This part closes the right side of a hood, between a cabinet and a central fan plate. Heights z are from the floor, x from the centre line, y from the cabinet's front.

- Cabinet rim: outer face from (212, 0) to (305, 295), z 708 to 738. M5 screws at z = 723: three on the side, at its middle and 125 either way, and one in front at x = 197.
- Fan plate: lies outside your part and ends at x = 176. M5 screws at x = 164: z = 757 and 848 in front, and 65, 135 and 205 back along its roof. The roof starts at z = 874 and rises 8° rearward. An M6 knob goes through at 280.
- Rear wall at y = 295: its edge slopes from (305, 738) to (264, 885), then rounds off to x = 228 at z = 909. Its top folds forward under your roof, as far as y = 261 and out to x = 228, and takes the knob.

It keeps spray off electrics. 20 a year.

Everything it touches is a flat face at its own angle, so I make one sheet with a main side and three folded flanges: skirt, front and roof. It is laser-cut from 1.52 mm 5052-H32, which folds without cracking, and painted.

The side leans in by 15°, close to the slope of the rear wall's edge. The skirt, front and roof bends have inside radii of 4, 4 and 30 mm. The large one follows the wall's rounded corner.

The front flange reaches in to x = 152 and the roof to x = 135, so both lap under the fan plate and its screws hold the two together. The skirt stops 1 mm above the cabinet and the side's rear edge 1 mm short of the wall. The roof runs on over the wall, to y = 299.

The side is cut away at the corners that two bends share, so the flanges do not tear. The screw holes are 6 mm for M5, to take up folding errors, and the knob's hole is 9 mm.

Two corners need more than folds to keep spray out. At the upper front corner, a roof bend that ended square at its relief would leave an opening 8 mm wide and 18 high between front flange, bend and fan plate. So the roof and its bend run on to the back of the front flange, whose top edge follows the bend up to z = 871. Both still come out of the one blank. The seam between them, and the slot about 2 mm wide and 8 long at its foot, are TIG welded shut and dressed flush before painting.

At the rear the roof bend stands 4 to 6 mm off the wall's rounded corner. A 10 mm square strip of EPDM foam, about 50 mm long, closes that gap. It is glued inside the bend after painting, from z = 885 on the side round to the wall's folded top at x = 228. Its rear face is set at y = 297, so the wall squeezes it by 2 mm, and it covers 4 to 6 mm of the wall's front face.

CAD program (build123d, mm):

```python
"""Right shoulder. A leaning side with three flanges: skirt, front and roof. Drawn in its place."""

import math
from build123d import *

THIN = 1.52
ANGLE = 30
M8_CLEAR = 9
M5_LOOSE = 6
HALF, CABINET_DEPTH, SLANT = 305, 295, 17.5
NOSE = HALF - CABINET_DEPTH * math.tan(math.radians(SLANT))
CABINET_TOP = 708
RIM_TOP = CABINET_TOP + ANGLE
HOOD_TOP = 874
HOOD_HALF = 176
HOOD_SLOPE = 8
SHOULDER_LEAN, SHOULDER_FRONT_IN, SHOULDER_ROOF_IN = 15, 152, 135
SHOULDER_RADII = (4, 4, 30)  # skirt, front, roof; the soft front edge is a fold
SHOULDER_CROWN = [(178, 849), (180.5, 850), (178.3, 857.5), (173.5, 864), (167, 868.5), (159, 871)]  # front flange's top edge, x and z: it follows the roof bend
RIM_SCREW_Z, SKIRT_SCREWS, SKIRT_FRONT_X = CABINET_TOP + 15, (-125, 0, 125), 197
HOOD_SCREW_X, FACE_SCREW_Z, ROOF_SCREWS, KNOB_AT = 164, (757, 848), (65, 135, 205), 280
Y = Vector(0, 1, 0)
Z = Vector(0, 0, 1)


def facing(origin, z_dir, x_dir=None):
    return Plane(origin=origin, x_dir=x_dir, z_dir=z_dir).location


def edge(start, end):
    """The middle of a frame's outer edge in plan: x along it, y inward, z up."""
    start, end = Vector(start), Vector(end)
    return facing((start + end) / 2, Z, end - start)


RIGHT = edge((NOSE, 0), (HALF, CABINET_DEPTH))
LEFT = edge((-HALF, CABINET_DEPTH), (-NOSE, 0))
UPRIGHT = Rot(90, 0, 0)  # on an edge: x along it, y up, z outward
ROOF = Pos(0, -2 * THIN, HOOD_TOP) * Rot(HOOD_SLOPE, 0, 0)  # the hood's top face, from its front edge


def setback(angle, t, r):
    return (r + t) * math.tan(math.radians(angle / 2))


def beyond(root, angle, t, r):
    """The outer face of the flange that follows a bend."""
    return Plane(root * Pos(0, 0, -r - t) * Rot(-angle, 0, 0) * Pos(0, 0, r + t))


def bend(root, start, end, angle, t, r):
    with BuildPart() as arc:
        with BuildSketch(Plane.XZ):
            Polygon((start, r), (end, r), (end, r + t), (start, r + t), align=None)
        revolve(axis=-Axis.X, revolution_arc=angle)
    return root * Pos(0, 0, -r - t) * arc.part


def meet(*planes):
    """The point that three planes share."""
    (a, p), (b, q), (c, r) = ((plane.z_dir, plane.z_dir.dot(plane.origin)) for plane in planes)
    return (b.cross(c) * p + c.cross(a) * q + a.cross(b) * r) / a.dot(b.cross(c))


def shoulder_side(side):
    return Plane(side * UPRIGHT * Pos(0, RIM_TOP + 2, THIN) * Rot(-SHOULDER_LEAN, 0, 0))


def skirt_screws(hand):
    side = RIGHT if hand > 0 else LEFT
    return [side * UPRIGHT * Pos(x, RIM_SCREW_Z, THIN) for x in SKIRT_SCREWS] + [UPRIGHT * Pos(hand * SKIRT_FRONT_X, RIM_SCREW_Z, THIN)]


def hood_screws(hand):
    return [UPRIGHT * Pos(hand * HOOD_SCREW_X, z, 2 * THIN) for z in FACE_SCREW_Z] + [ROOF * Pos(hand * HOOD_SCREW_X, y) for y in ROOF_SCREWS]


side, rear = shoulder_side(RIGHT), Plane((0, CABINET_DEPTH - 1, 0), z_dir=Y)
faces = Plane(RIGHT * UPRIGHT * Pos(0, 0, THIN)), Plane(UPRIGHT * Pos(0, 0, THIN)), Plane(ROOF * Pos(0, 0, -THIN))
angles, starts = [side.z_dir.get_angle(face.z_dir) for face in faces], []
for face, angle, radius in zip(faces, angles, SHOULDER_RADII):
    onward = (face.z_dir - side.z_dir * side.z_dir.dot(face.z_dir)).normalized()
    corner = meet(side, face, Plane(side.origin, z_dir=onward.cross(side.z_dir)))
    starts.append(Plane(corner - onward * setback(angle, THIN, radius), z_dir=onward))
corners = [meet(side, a, b) for a, b in zip([rear, *starts], [*starts, rear])]
reliefs = [(0, 1), (1, 2), (2, 0)]  # the side is cut away at the corners that two bends share
folds = [(a + (b - a).normalized() * first, b + (a - b).normalized() * last) for a, b, (first, last) in zip(corners, corners[1:], reliefs)]
hem, eave, inner = CABINET_TOP + 1, HOOD_TOP - 3, SHOULDER_FRONT_IN
with BuildPart() as shoulder:
    with BuildSketch(side):
        Polygon(*[tuple(side.to_local_coords(p))[:2] for fold in folds for p in fold], align=None)
    extrude(amount=THIN, dir=-side.z_dir)
    for k, (start, fold, angle, radius) in reversed([*enumerate(zip(starts, folds, angles, SHOULDER_RADII))]):  # the roof first, to trim it alone
        root = facing(start.origin, side.z_dir, start.z_dir.cross(side.z_dir))
        ends, face = [Plane(root).to_local_coords(p).X for p in fold], beyond(root, angle, THIN, radius)
        if k == 2:
            ends[0] -= 12  # the roof and its bend run on past the front flange's back, and are trimmed there
        a, b = (face.from_local_coords((x, 0)) for x in ends)
        skirt = [(b.X, b.Y, hem), (a.X, a.Y, hem)]
        front = [(x, a.Y, z) for x, z in (*SHOULDER_CROWN, (inner, eave), (inner, RIM_TOP + 2), (HOOD_HALF + 8, RIM_TOP + 2), (HOOD_HALF + 8, hem),
            (a.X, hem))]
        roof = [(SHOULDER_ROOF_IN, p.Y, p.Z) for p in (b, a)]
        add(bend(root, *sorted(ends), angle, THIN, radius))
        with BuildSketch(face):
            Polygon(*[tuple(face.to_local_coords(Vector(p)))[:2] for p in (a, b, *(skirt, front, roof)[k])], align=None)
        extrude(amount=THIN, dir=-face.z_dir)
        if k == 2:
            with Locations((0, 0, HOOD_TOP)):
                Box(2 * HALF, 40, 100, align=(Align.CENTER, Align.MAX, Align.CENTER), mode=Mode.SUBTRACT)  # the seam here is welded
    for d, places in ((M5_LOOSE, skirt_screws(1) + hood_screws(1)), (M8_CLEAR, [ROOF * Pos(HOOD_SCREW_X, KNOB_AT)])):
        with Locations(*places):
            Hole(d / 2, 3 * THIN)

# A foam strip, glued inside the rear end of the roof bend, closes the gap to the wall
result = shoulder.part
```
